- Turns on a robot's base and carries its upper arm. Datum: the vertical axis and the base's sole; x forward, y left, z up.
- Below: gear output, face at z 187, Ø84 spigot, eight M6 on Ø62, tightened from above; a locating pin, Ø5 in this part, at x 31. A cable sleeve's collar, Ø45 × 4, is sunk in this part over the output. A seal lip runs underneath at z 190, radius 95. A steel stop block at radius 76 takes 2.9 kN.
- Upper arm: pivot at x 35, z 410; hub 116 wide. It swings 100° back and 135° forward, onto two buffers, which together take 5.2 kN; their four M4 are at x 8 and 31, y ±47.
- At the pivot, outer faces y ±76: right, Ø112 gear case, held by a Ø130 ring with 13 M4 on Ø121, which is notched for the first three cover screws below; left, Ø81 stub, six M4 on Ø90.
- Motor across: 80 square, 129 long, at x −9, z 267, entering from the right, on a plate with four M5 at (x, z): (25.1,320.6), (−6.9,320.6), (−32.9,211.6), (21.1,211.6).
- Side covers, M4 at (x, z): (89,369), (73,463), (−24,437), (−28,334), (−72,256), (62,208), (70,295).
- Cables rise on the axis, leave left.
- Peak torque 221 N·m about either axis. Oil mist. 200 a year.

A hollow fork with a motor inside suits a sand casting in A356: one core forms both the hollow and the fork. The seats are then milled, and so is the underside at z 190, on which the seal's lip runs. The casting is painted, but these faces stay bare.

The cheeks run from y 61 to 76, so they are 15 mm thick and clear the upper arm's hub by 3 mm each side. Their bores take the gear case and the stub in line.

The floor carries the whole arm's moment into the gear output. It is about 14 mm thick just outside the hub, at radius 48, and tapers to 7 mm at radius 86, since the moment is gathered at the hub. Under the M6 screws the wall is 6 mm, with a milled seat for a steel ring that spreads their force.

A Ø85 hatch in the bridge between the cheeks lets a driver reach those screws before the upper arm and the motor go in. A rubber cap then shuts it against the oil mist. The bridge's top, at z 317, is 6 mm thick under the buffers. An 88 × 90 mm window in the right side lets the motor in, and one on the left opens to the cables.

CAD program (CadQuery, mm):

```python
"""Turret."""

import math
import cadquery as cq

J2_X, J2_Z = 35, 410
FRONT = (1, 0, 0)
LEFT = (0, 1, 0)
RIGHT = (0, -1, 0)
UP = (0, 0, 1)
DOWN = (0, 0, -1)
DRAFT = 1.2
WALL = 4
SEAT_STOCK = 1.8
FIT, LEAD_IN, PILOT = 0.04, 0.5, 3  # a spigot's clearance in its H7 seat, the seat's chamfer, its depth
DOWEL_SHANK = 5
THREAD = {3: (0.5, 2.5), 4: (0.7, 3.3), 5: (0.8, 4.2)}  # pitch and core, ISO 261
M6_CLEAR, M4_WASHER = 6.6, 9  # ISO 273 and 7089
ZERO_PIN = 6
ZERO_NOTCH = 3
J1_OUTPUT, J1_OUTPUT_RING = (84, 19), (62, 8, 22.5)  # a bolt circle: diameter, count, start
J2_BODY = 112
MOUNT_NOTCH, MOUNT_RING = 16, (121, 16, 12)
PRESSURE_BORE, PRESSURE_OUTSIDE = 38, 78
J2_SPAN, J2_LEAN = 150, 17
WINDOW = ((88, 90), 24)
SLEEVE_COLLAR, SLEEVE_THICK = 45, 4
TRUNNION_PILOT, TRUNNION_RING = 81, (90, 6, 0)
J1_SEAT = 168
J1_STOP_R, STOP_FOOT, STOP_SCREWS, STOP_BOSS = 76, (15, 8), 14, (26, 17)  # the foot's width and depth, its screws from the middle, the boss's width and depth
TURRET_FOOT = 190
TURRET_DISC = 194
TURRET_R = 98
TURRET_GAP = 61
TURRET_RIM = 76
BRIDGE_TOP = 317
BRIDGE_BEVEL, SIDE_WALL = 70, 8  # where the bevel starts; the wall under a cover's rim
TURRET_SIDE = [(J2_X, J2_Z, 72), (-60, 333, -25), (-61, 270, 17), (4, 253, 83), (-49, 216, 20), (53, 214, 18), (197, 290, -120)]
DOME_SCREWS, RAMP_SCREWS = [(89, 369), (73, 463), (-24, 437), (-28, 334), (-72, 256)], [(62, 208), (70, 295)]
TURRET_SCREWS = DOME_SCREWS + RAMP_SCREWS
EDGE_HOLES, EDGE_HOLE = (38, 49), (3, 4)  # in the edge of the right cheek: degrees about J2; thread and depth
TURRET_LUG, J2_ZERO = [(10, 468, 6), (-19, 467, 7), (-21, 445, 6)], (-18, 466)
DRUM = [(193, 97.5, 97.5, 97.5), (208, 98, 95, 96), (226, 99, 89, 93), (245, 99, 82, 90), (264, 99, 75, 87), (281, 97, 68, 83), (295, 92, 60, 78), (306, 83, 50, 70), (313, 68, 40, 60)]
TURRET_HATCH, TURRET_FLOOR, FLOOR_HUB, TURRET_HUB, J1_SCREW_SEAT = 85, 197, 204, 96, 193
SEAT_DRILL, SEAT_PLUNGES = 50, (30, 12, 0)  # the seat of the J1 pressure ring is plunged through the hatch
J2_PLATE_THREAD = 10.5  # the depth of the motor plate's threads, of which the upper two end blind in the cheek
FLOOR_CONE = (46, 86)  # between these radii the floor tapers from 14 at the hub to 7
TURRET_WINDOW = [(42, 290, 14), (-34, 290, 14), (-50, 266, 14), (-46, 222, 14), (30, 222, 14)]
RAIL_Y = (38, 56)
RAIL_SCREWS = (8, 31)
RAIL_BED = 6
COVER_THREAD = 9.5
SLOTS_J2 = [(34, 54), (2, 54), (-24, -55), (30, -55)]
TURRET_TIES = [(53, 252), (48, 321)]


def side(y):
    """The plane across the arm at y; its x and y are the robot's x and z, and it looks to the right."""
    return cq.Plane.named("XZ", (0, y, 0))


def across(x):
    """The plane square to the x axis at x; its x and y are the robot's y and z."""
    return cq.Plane.named("YZ", (x, 0, 0))


def level(z):
    return cq.Plane.named("XY", (0, 0, z))


def outline(circles, plane, inset=0.0):
    """The arcs and tangents round a chain of circles, in their order."""
    rings = [(cq.Vector(x, y), r - inset) for x, y, r in circles]
    outward = []
    for (a, ra), (b, rb) in zip(rings, rings[1:] + rings[:1]):
        turn = math.atan2((b - a).y, (b - a).x) - math.acos((ra - rb) / (b - a).Length)
        outward.append(cq.Vector(math.cos(turn), math.sin(turn)))
    start = rings[-1][0] + outward[-1] * rings[-1][1]
    path = cq.Workplane(plane).moveTo(start.x, start.y)
    for k, (centre, r) in enumerate(rings):
        before, after = centre + outward[k - 1] * r, centre + outward[k] * r
        path = path.lineTo(before.x, before.y).tangentArcPoint((after.x, after.y), relative=False)
    return path.close()


def oblong(size, radius, at=(0, 0)):
    x, y = size[0] / 2 - radius, size[1] / 2 - radius
    return [(at[0] + a * x, at[1] + b * y, radius) for a, b in ((1, 1), (-1, 1), (-1, -1), (1, -1))]


def around(ring, at=(0, 0)):
    circle, count, start = ring
    turns = [math.radians(start + 360 * k / count) for k in range(count)]
    return [(at[0] + circle / 2 * math.cos(t), at[1] + circle / 2 * math.sin(t)) for t in turns]


def on(plane, spots):
    return [plane.toWorldCoords(spot) for spot in spots]


def shifted(spots, by):
    return [(x + by[0], y + by[1]) for x, y in spots]


def lean(length):
    """What the draft takes off over a length."""
    return abs(length) * math.tan(math.radians(DRAFT))


def prism(circles, plane, length, inset=0.0):
    return outline(circles, plane, inset).extrude(length)


def boss(circles, root, end):
    """An outline drawn along y with draft; it has its own size at the end."""
    wires = [outline(circles, side(y), -lean(end - y)).val() for y in (root, end)]
    return cq.Workplane(obj=cq.Solid.makeLoft(wires, True))


def drafted(circles, half):
    """An outline drawn to both sides of the parting at y = 0."""
    return boss(circles, 0, -half).mirror("XZ", union=True)


def block(x, y, z):
    """A box between pairs of limits."""
    return cq.Workplane("XY").box(x[1] - x[0], y[1] - y[0], z[1] - z[0], centered=False).translate((x[0], y[0], z[0]))


def rod(d, start, end):
    return cq.Workplane(level(start)).circle(d / 2).extrude(end - start)


def turned(points):
    """The solid about z whose half section has these corners (radius, z)."""
    return cq.Workplane("XZ").polyline(points).close().revolve(360, (0, 0, 0), (0, 1, 0))


def oval(plane, front, back, half):
    """A smooth closed section."""
    points = []
    for k in range(32):
        c, s = math.cos((k - 8) * math.pi / 16), math.sin((k - 8) * math.pi / 16)
        points.append((c * (front if c > 0 else back), s * half))
    return cq.Workplane(plane).spline(points, periodic=True, parameters=list(range(33)), makeWire=True)


J2_AXIS = (J2_X, J2_Z)
ORIGIN = (0, 0)
# The side motor lies below and behind its joint.
J2_MOTOR = (J2_X - J2_SPAN * math.sin(math.radians(J2_LEAN)), J2_Z - J2_SPAN * math.cos(math.radians(J2_LEAN)))
J1_FACE = J1_SEAT + J1_OUTPUT[1]


def sunk(way, spots, wall):
    """Turned tools that enter the metal against the way it faces."""
    tool = turned([(0, 0.3), *wall]).val()
    return [tool.moved(cq.Location(cq.Plane(spot, LEFT if way[0] else FRONT, way))) for spot in spots]


def tapped(way, spots, d, depth):
    pitch, core = THREAD[d]
    r, core_r, drill_depth = d / 2, core / 2, depth + 2.5 * pitch
    return sunk(way, spots, [(r, 0.3), (r, -depth), (core_r, -depth), (core_r, -drill_depth), (0, -drill_depth - core_r * math.tan(math.radians(20)))])


def bored(way, spots, d, depth):
    return sunk(way, spots, [(d / 2, 0.3), (d / 2, -depth), (0, -depth)])


def seat(way, spots, d, depth):
    """An H7 bore with a lead-in."""
    r = d / 2
    return sunk(way, spots, [(r + LEAD_IN + 0.3, 0.3), (r, -LEAD_IN), (r, -depth), (0, -depth)])


def mount_screws():
    """About J2; those that would stand in a notch of the ring are left out."""
    notches = shifted(DOME_SCREWS[:3], (-J2_X, -J2_Z))
    return [spot for spot in around(MOUNT_RING) if min(math.dist(spot, notch) for notch in notches) > (MOUNT_NOTCH + M4_WASHER) / 2]


def fork_cuts():
    """A fork's two bores in line: the reducer's on the right, the trunnion's on the left. Below the reducer lies the motor's window."""
    right, left, depth = side(-TURRET_RIM), side(TURRET_RIM), TURRET_RIM - TURRET_GAP + 0.5
    return [*seat(RIGHT, on(right, [J2_AXIS]), J2_BODY, depth),
            *tapped(RIGHT, on(right, shifted(mount_screws(), J2_AXIS)), 4, 10.2),
            *prism(oblong(*WINDOW, J2_MOTOR), right, -SIDE_WALL - 3).vals(),
            *seat(LEFT, on(left, [J2_AXIS]), TRUNNION_PILOT, depth),
            *tapped(LEFT, on(left, around(TRUNNION_RING, J2_AXIS)), 4, 8.5)]


def stop_screws(x):
    return [(x, s * STOP_SCREWS) for s in (1, -1)]


def stop_foot(x, width):
    return [(*spot, width / 2) for spot in stop_screws(x)]


def stop_cuts():
    """The pocket and the threads for a J1 stop block."""
    return [*prism(stop_foot(J1_STOP_R, STOP_FOOT[0] + FIT), level(TURRET_FOOT), STOP_FOOT[1]).vals(),
            *tapped(DOWN, on(level(TURRET_FOOT + STOP_FOOT[1]), stop_screws(J1_STOP_R)), 5, STOP_BOSS[1] - STOP_FOOT[1] + 1.7)]


def drum(inset=0.0):
    sections = []
    for z, front, back, half in DRUM:
        flat = min(max((z - 270) / 48, 0), 1)
        ring = inset * math.sqrt(1 - flat * flat)
        sections.append(oval(level(z - inset * flat), front - ring, back - ring, half - ring).val())
    return cq.Workplane(obj=cq.Solid.makeLoft(sections))


def bridge_bevel(spread=0.0):
    """The front edge of the bridge gives way to the upper arm."""
    x, z, half = BRIDGE_BEVEL - 0.4 * spread, BRIDGE_TOP - spread, TURRET_GAP - 1 + spread
    return cq.Workplane(side(-half)).polyline([(x - 6, z + 5), (x + 30, z - 25), (x + 30, z + 5)]).close().extrude(-2 * half)


def turret_gap():
    """The room between the cheeks."""
    upright = prism(oblong((2 * TURRET_GAP, 200), 5, (0, BRIDGE_TOP + 100)), across(-60), 190)
    return upright.union(bridge_bevel())


def turret_skin():
    return (
        drum().intersect(block((-120, 120), (1 - TURRET_RIM, TURRET_RIM - 1), (0, 400)))
        .union(drafted(TURRET_SIDE, TURRET_RIM))
        .union(turned([(0, TURRET_FOOT), (TURRET_R, TURRET_FOOT), (TURRET_R, TURRET_DISC), (50, TURRET_DISC + lean(TURRET_R - 50)), (0, TURRET_DISC)]))
        .union(rod(TURRET_HUB, J1_FACE - PILOT, TURRET_FOOT))
        .union(boss(TURRET_LUG, TURRET_GAP - 4, TURRET_RIM))
        .union(rod(TURRET_HATCH + 5, BRIDGE_TOP - 10, BRIDGE_TOP + 2))  # a rim round the hatch
    )


def rail_screws():
    return [(x, s * sum(RAIL_Y) / 2) for s in (1, -1) for x in RAIL_SCREWS]


def turret_room():
    """The hollow of the turret with its hatch and windows"""
    inner, hub = TURRET_RIM - SIDE_WALL, FLOOR_HUB
    between = prism(TURRET_SIDE, side(inner + 1), 2 * inner + 2, WALL).intersect(block((-120, 120), (-99, 99), (TURRET_DISC + 9, BRIDGE_TOP)))
    room = (
        drum(WALL)
        .union(between)
        .intersect(block((-120, 120), (-inner, inner), (TURRET_FLOOR, BRIDGE_TOP - WALL)))
        .cut(bridge_bevel(WALL))
        .cut(turned([(0, TURRET_FOOT), (FLOOR_CONE[1], TURRET_FOOT), (FLOOR_CONE[1], TURRET_FLOOR - 0.2), (FLOOR_CONE[0], hub), (0, hub)]))
        .cut(prism([*stop_foot(J1_STOP_R + 1, STOP_BOSS[0]), *stop_foot(TURRET_R, STOP_BOSS[0])[::-1]], level(TURRET_FOOT), STOP_BOSS[1]))
    )
    for s in (1, -1):
        room = room.cut(block((-60, 100), sorted((s * RAIL_Y[0], s * TURRET_RIM)), (BRIDGE_TOP - RAIL_BED, BRIDGE_TOP)))
    return (
        room.union(rod(TURRET_HATCH - 5, BRIDGE_TOP - 15, BRIDGE_TOP + 1))
        .union(rod(PRESSURE_BORE - 4, J1_FACE - PILOT - 1, hub))
        .union(rod(PRESSURE_OUTSIDE - 3, J1_SCREW_SEAT + SEAT_STOCK, hub + 1))
        .union(prism(oblong(*WINDOW, J2_MOTOR), side(-TURRET_RIM - 1), -SIDE_WALL - 3, SEAT_STOCK))
        .union(prism(TURRET_WINDOW, side(TURRET_RIM + 1), SIDE_WALL + 3))
    )


def turret_cuts():
    face, through = level(J1_FACE), J1_SCREW_SEAT + SEAT_STOCK + 0.2 - J1_FACE
    right, left = side(-TURRET_RIM), side(TURRET_RIM)
    notch = [(TURRET_R - 0.5, 0, ZERO_NOTCH / 2), (TURRET_R + 3, 0, ZERO_NOTCH / 2)]
    return [*seat(DOWN, on(level(J1_FACE - PILOT), [ORIGIN]), J1_OUTPUT[0], PILOT),
            *seat(DOWN, on(face, [ORIGIN]), SLEEVE_COLLAR, SLEEVE_THICK),
            *bored(DOWN, on(level(J1_FACE + SLEEVE_THICK), [ORIGIN]), PRESSURE_BORE, through - SLEEVE_THICK),
            *bored(DOWN, on(face, around(J1_OUTPUT_RING)), M6_CLEAR, through),
            # The dowel that clocks a link stands on the output's bolt circle, between two screws.
            *bored(DOWN, on(face, [(J1_OUTPUT_RING[0] / 2, 0)]), DOWEL_SHANK, through),
            *prism(notch, level(TURRET_FOOT - 0.3), 5.3).vals(),
            *stop_cuts(),
            *bored(UP, on(level(BRIDGE_TOP), [ORIGIN]), TURRET_HATCH, 12),
            *bored(UP, on(level(FLOOR_HUB), around(SEAT_PLUNGES)), SEAT_DRILL, FLOOR_HUB - J1_SCREW_SEAT),
            *fork_cuts(),
            *tapped(RIGHT, on(right, TURRET_SCREWS), 4, COVER_THREAD),
            *tapped(LEFT, on(left, TURRET_SCREWS), 4, COVER_THREAD),
            *tapped(RIGHT, on(right, shifted(SLOTS_J2, J2_MOTOR)), 5, J2_PLATE_THREAD),
            *bored(LEFT, on(left, [J2_ZERO]), ZERO_PIN, TURRET_RIM - TURRET_GAP + 1),
            *tapped(LEFT, on(left, TURRET_TIES), 4, COVER_THREAD)]


def turret_jig_cuts():
    """The threads for the rails, between the cheeks, and the two in the right cheek's edge."""
    cuts = tapped(UP, on(level(BRIDGE_TOP), rail_screws()), 4, RAIL_BED + 1.5)
    middle = cq.Vector(J2_X, -(TURRET_GAP + TURRET_RIM) / 2, J2_Z)
    for angle in EDGE_HOLES:
        way = (math.cos(math.radians(angle)), 0, math.sin(math.radians(angle)))
        cuts += tapped(way, [middle + cq.Vector(way) * TURRET_SIDE[0][2]], *EDGE_HOLE)
    return cuts


result = (
    turret_skin()
    .cut(turret_gap())
    .cut(turret_room())
    .cut(cq.Workplane("XY").newObject(turret_cuts() + turret_jig_cuts()))
)
```
